Guide for the rod of a horizontal servo cylinder, at the end where the rod comes out. Two of a platform's three cylinders are pinned at both ends; the third is bolted down, and its rod ends in a ball joint on a guided carriage. Take 60 N of side load. Speed is up to 250 mm/s over a 150 stroke.

Measure from the barrel's end face. Inward, the barrel's bore is Ø50. Outward, the end cover has a recess Ø53 x 3, and behind it a Ø38 pocket for the wiper. The rod is Ø29.92, chromed.

At full stroke a rubber buffer, Ø42 outside and Ø31 inside, must meet this part 12 inside the barrel. It can then press with the motor's peak of 6,450 N. There is no way in for fresh grease. Three cylinders per platform make 300 a year.

Side load is tiny: 60 N on a 30 mm bore is a fraction of 1 MPa. Acetal runs on chrome at that load with one filling of grease, so bronze isn't needed. The bore is Ø30, which leaves 0.08 of play on the rod.

The end stop is the heavier case. The buffer presses on the inner face with 6,450 / 631 mm² = 10 MPa. The flange passes that to the floor of the cover's recess at about 6 MPa. Both are low for acetal.

The body is Ø49.9 x 12, to meet the buffer where asked. The flange is Ø52.9 x 3 and is trapped between barrel and cover, so the sleeve needs no fastener. A groove 4 wide and 0.8 deep in the middle of the bore holds grease. Bore and outside are turned from tube in one chucking, which keeps them concentric.

The model, in CadQuery:

```python
"""Slim sleeve. Its inner face lies on z = 0, 12 inside the barrel's end face, and -z points out of the barrel."""

import cadquery as cq

LEAD_IN = 0.5
STROKE = 150
BARREL_L = 284
SPIGOT_L = 19
RETAINER_T = 7
BUFFER_TRAVEL = 9
SLIM_BUFFER_T = 20
PISTON_Z = -SPIGOT_L - RETAINER_T - BUFFER_TRAVEL
PISTON_L = 67
OIL_GROOVE_W, OIL_GROOVE_DEEP = 4, 0.8
ROD_Z = PISTON_Z - PISTON_L  # the rod's shoulder
SLIM_SLEEVE_Z = ROD_Z - STROKE - SLIM_BUFFER_T
SLIM_SLEEVE_D = 49.9
SLEEVE_FLANGE_D = 53
SLEEVE_FLANGE_T = 3
SLEEVE_FLANGE_PLAY = 0.1
SLIM_ROD_D = 30

d = SLIM_SLEEVE_D
rod = SLIM_ROD_D
start = SLIM_SLEEVE_Z

r, flange, length = d / 2, (SLEEVE_FLANGE_D - SLEEVE_FLANGE_PLAY) / 2, BARREL_L + start
end = -length - SLEEVE_FLANGE_T
bush = (
    cq.Workplane("XZ")
    .polyline([
        (rod / 2 + LEAD_IN, 0),
        (r - LEAD_IN, 0),
        (r, -LEAD_IN),
        (r, -length),
        (flange, -length),
        (flange, end),
        (rod / 2, end),
        (rod / 2, -LEAD_IN),
    ])
    .close()
    .revolve(360, (0, 0), (0, 1))
)
# holds grease
groove = cq.Workplane("XY", origin=(0, 0, end / 2)).cylinder(OIL_GROOVE_W, rod / 2 + OIL_GROOVE_DEEP)

result = bush.cut(groove)
```
